The roof of a small quadcopter's body, which must come off for repair by prising at the nose. Coordinates start at the body's middle, with y to the nose and z down to the belly, in mm.

- Frame: 35.4 wide, seam at z -8.4, or -4.4 at the nose. Its deck has openings 3.1 long at y ±16.6, with catch edges at x ±15.55 whose far sides lie at z -1.8. The far sides of the front two slope on down from there, 0.3 per mm outward.
- Power button: 10.8 cap with a 12.6 flange that must be kept in, at y -8, flange seat at z -11.4.
- Status lights shine up from the board between y 2 and 17.
- Battery latch: a barb 7.4 wide, rear face at y -20.8, rising to z -11.6 from a tongue at z -11. The cover must hold it against pulling toward the tail.
- A 5 x 5 foam pad is glued inside at (-8, 4.5), at z -11.5.
- Nose panel: 24 wide and 16 high with 3.4 corner radii, centred on x 0 and z 0, from y 30.3 forward. The cover must fit round its upper edge.
- Tail cap: its front edge, which the cover's rear edge must follow, lies at y -26.8 beyond x ±11.6, runs back to y -29.2 at x ±9.1, and arcs from x ±8.5 forward to y -25.9 in the middle.
- Propellers sweep overhead: nothing beyond z -14.5.
- Yearly need: 100,000.

I mould it in ABS with a 1 mm wall, because the clips must bend and the shape is a shallow shell. Four arms reach through the deck, each with a 0.55 mm barb. Buttresses stiffen them down to the seam, which leaves 6.6 mm free. Bending 0.5 mm at about 1.05 mm thick strains them 1.5 × 1.05 × 0.5 / 6.6² = 1.8 %, which ABS takes.

The rear barbs are square, with 0.15 mm to spare so that they drop in before the cover seats. The backs of the front barbs slope, so the nose end can be prised up first.

The button's hole is 11.2 mm, wide enough for the cap and too small for its flange, which stops against a thickened ring. Four slots 2.3 mm wide pass the lights. A ledge with its front face at y -21.1 stops the latch barb with 0.3 mm of play. A flat pad inside takes the foam. Two side slides form the backs of the barbs, which face the roof.

CAD program (CadQuery, mm):

```python
"""Top cover."""

import math
import cadquery as cq

WALL, RIB, DRAFT = 1.0, 0.9, 0.6
SIDES = (1, -1)
LEAN = math.tan(math.radians(DRAFT))
HALF_HEIGHT, CROWN_DROP, CREASE_X, CHAMFER = 13.2, 1.1, 14, 0.72
HALF_WIDTH, WAIST = 17.7, 0.7
NOSE_Y, NOSE_BOW, NOSE_CORNER = 33.8, 2.2, 1.07
TAIL_Y = -26.8
SPINE = [(-31, 0.75), (-15, 0.17), (0, 0), (12, 0.15)]  # y, fall of the crown
BROW = [(10, 0.75), (5.5, 1.35), (2.3, 2.8)]  # behind the nose, fall of the crown
PARTING = 3.5
CHEEK = 4.4
TOP_SEAM = [(23.5, -8.4), (26.8, -7), (28, -CHEEK)]  # y, z
TOP_Z = TOP_SEAM[0][1]
SCALLOP_Y, SCALLOP_X, SCALLOP_TIP, SCALLOP_FOOT = -25.9, 8.5, -29.2, 11.6
GAP = 0.1
FRAME_WALL = 1.35
CLIP_X, CLIP_Y, CLIP_Z, CLIP_W = 15.5, 16.6, -1.8, 2.8
CLIP_BARB, CLIP_RAMP = 0.55, 0.15  # the rear barbs are square; the backs of the front ones slope, so that the top cover can be prised off from the nose
CLIP_PLAY = 0.15  # room past a square barb, so that it drops in before the cover seats
BUTTON_Y, BUTTON_D, BUTTON_FLANGE_D, BUTTON_SEAT = -8, 10.8, 12.6, -11.4
LIGHT_SLOTS, LIGHT_SLOT_W = [(2, 10.4), (6.9, 8.4), (11.8, 6.6), (16.7, 5.6)], 2.3  # y, length
PANEL_W = 24
PANEL_H = 16
PANEL_R = 3.4
TONGUE_X = 3.7
TONGUE_Z = (9.9, 11)
BARB_Y = -20.8
LATCH_PLAY = 0.3
BARO_AT = (-8, 4.5)
BARO_FOAM = (5, 5, 4)
BARO_SEAT = -11.5


def block(x, y, z, taper=0):
    """A block between two values on each axis; with taper it narrows from its root z[0] to its tip z[1]."""
    return (
        cq.Workplane("XY", origin=(sum(x) / 2, sum(y) / 2, z[0]))
        .rect(abs(x[1] - x[0]), abs(y[1] - y[0]))
        .extrude(z[1] - z[0], taper=taper)
    )


def prism(plane, points, span):
    """A polygon on a plane, drawn out between two distances from it."""
    return cq.Workplane(plane).workplane(offset=min(span)).polyline(points).close().extrude(abs(span[1] - span[0]))


def about(middle, width):
    return middle - width / 2, middle + width / 2


def both(shape, plane="YZ"):
    return shape.mirror(plane, union=True)


def four(shape):
    return both(both(shape), "XZ")


def half_width(y):
    return HALF_WIDTH - WAIST * (y / TAIL_Y) ** 2


def skin_profile(x, height, nose):
    """The body's outline along its length, at one x."""
    crown = [(y, height - fall) for y, fall in SPINE]
    crown += [(nose - back * height / HALF_HEIGHT, height - fall * height / HALF_HEIGHT) for back, fall in BROW]
    upper = crown + [(nose - 0.45, height * 0.58), (nose - 0.1, height * 0.3)]
    outline = [*upper, (nose, 0), *[(y, -z) for y, z in upper[::-1]]]
    return cq.Workplane("YZ", origin=(x, 0, 0)).spline(outline).close().val()


def side_outline(z, inset):
    middle, end = (half_width(y) - inset - LEAN * abs(z - PARTING) for y in (0, 40))
    return (
        cq.Workplane("XY", origin=(0, 0, z))
        .moveTo(-end, -40)
        .lineTo(end, -40)
        .threePointArc((middle, 0), (end, 40))
        .lineTo(-end, 40)
        .threePointArc((-middle, 0), (-end, -40))
        .close()
        .val()
    )


def skin(inset=0):
    """The body's outer shape, or that shape so much smaller all round: crowned faces, a chamfer along each edge, bowed sides."""
    crease, flank = CREASE_X - 0.35 * inset, 4.6

    def height(x):
        return HALF_HEIGHT - inset - CROWN_DROP * (x / CREASE_X) ** 2

    def nose(x):
        return NOSE_Y - inset - NOSE_BOW * (x / CREASE_X) ** 2

    profiles = [skin_profile(x, height(x), nose(x)) for x in (-crease, -crease / 2, 0, crease / 2, crease)]
    body = cq.Workplane(obj=cq.Solid.makeLoft(profiles))
    for s in SIDES:
        profiles = [
            skin_profile(s * crease, height(crease), nose(crease)),
            skin_profile(s * (crease + flank), height(crease) - CHAMFER * flank, nose(crease) - NOSE_CORNER * flank),
        ]
        body = body.union(cq.Workplane(obj=cq.Solid.makeLoft(profiles, True)))
    sides = cq.Solid.makeLoft([side_outline(z, inset) for z in (-16, PARTING, 16)], True)
    return body.intersect(cq.Workplane(obj=sides))


def beyond_seam(seam, way, reach=60):
    """All that lies on a cover's side of its seam."""
    return prism("YZ", [(-reach, seam[0][1]), *seam, (reach, seam[-1][1]), (reach, way * reach), (-reach, way * reach)], (-reach, reach))


def behind_scallop(shift=0):
    """All that lies behind the cover's scalloped rear edge."""
    tip, edge = SCALLOP_TIP + shift, TAIL_Y + shift
    side = [(SCALLOP_X + 0.6, tip), (SCALLOP_FOOT, edge), (25, edge), (25, -45)]
    return (
        cq.Workplane("XY")
        .moveTo(-SCALLOP_X, tip)
        .threePointArc((0, SCALLOP_Y + shift), (SCALLOP_X, tip))
        .polyline([*side, *[(-x, y) for x, y in side[::-1]]], includeCurrent=True)
        .close()
        .extrude(20, both=True)
    )


def panel_outline(grow, y):
    """The nose panel's outline, drawn out between two values of y."""
    return (
        cq.Workplane("XZ", origin=(0, y[0], 0))
        .rect(PANEL_W + 2 * grow, PANEL_H + 2 * grow)
        .extrude(y[0] - y[1])
        .edges("|Y")
        .fillet(PANEL_R + grow)
    )


def cover_fittings():
    """What the cover has inside: the ledge that a battery latch catches behind, and tabs that locate the cover in the frame."""
    ledge_z = -(TONGUE_Z[1] + GAP)
    ledge = [(BARB_Y - 3.4, root), (BARB_Y - 3.4, -12), (BARB_Y - 1.3, ledge_z), (BARB_Y - LATCH_PLAY, ledge_z), (BARB_Y - LATCH_PLAY, root)]
    y = 1
    face = half_width(y + 1.5) - FRAME_WALL - GAP
    return (
        prism("YZ", ledge, about(0, 2 * TONGUE_X))
        .union(both(block((face - WALL - 0.1, face), about(y, 3), (root, TOP_Z + 1), DRAFT)))
        .union(both(block((face - 0.5, HALF_WIDTH), about(y, 2.6), (root, TOP_Z), DRAFT)))
    )


def cover_shell(seam, way, fittings):
    """A cover's wall, with its fittings cut to lie inside it."""
    inside = fittings.intersect(skin(WALL / 2))
    return (
        skin()
        .cut(skin(WALL))
        .intersect(beyond_seam(seam, way))
        .cut(behind_scallop(GAP))
        .cut(panel_outline(GAP, (29, 40)))
        .union(inside)
    )


root, tip = -HALF_HEIGHT, CLIP_Z + 1.8
button_post = cq.Workplane("XY", origin=(0, BUTTON_Y, root)).circle((BUTTON_FLANGE_D + 1) / 2).extrude(BUTTON_SEAT - root)
fittings = (
    cover_fittings()
    .union(button_post)
    # a flat for the barometer's foam
    .union(block(about(BARO_AT[0], BARO_FOAM[0] + 0.4), about(BARO_AT[1], BARO_FOAM[1] + 0.4), (root, BARO_SEAT), DRAFT))
    # clips into the deck
    .union(four(block((CLIP_X - RIB - 0.15, CLIP_X + 0.1), about(CLIP_Y, CLIP_W + 0.1), (root, tip), DRAFT)))
    .union(four(block((CLIP_X - 0.5, HALF_WIDTH), about(CLIP_Y, CLIP_W - 0.2), (root, TOP_Z))))
)
part = cover_shell(TOP_SEAM, -1, fittings)

for y, back, ramp in ((CLIP_Y, CLIP_Z, CLIP_RAMP), (-CLIP_Y, CLIP_Z + CLIP_PLAY, 0)):
    barb = [(CLIP_X - 0.4, back), (CLIP_X + 0.05, back), (CLIP_X + CLIP_BARB, back + ramp), (CLIP_X + CLIP_BARB, CLIP_Z + 0.5), (CLIP_X - 0.2, tip), (CLIP_X - 0.4, tip)]
    part = part.union(both(prism("XZ", barb, about(-y, CLIP_W - 0.3))))

r = BUTTON_D / 2 + 0.2
button_hole = (
    cq.Workplane("XZ", origin=(0, BUTTON_Y, 0))
    .polyline([(0, -10), (r, -10), (r, root + 0.7), (r + 2, root - 0.5), (0, root - 0.5)])
    .close()
    .revolve(360, (0, 0), (0, 1))
)
part = part.cut(button_hole)

for y, length in LIGHT_SLOTS:
    part = part.cut(cq.Workplane("XY", origin=(0, y, root - 1)).slot2D(length, LIGHT_SLOT_W).extrude(3))

result = part
```
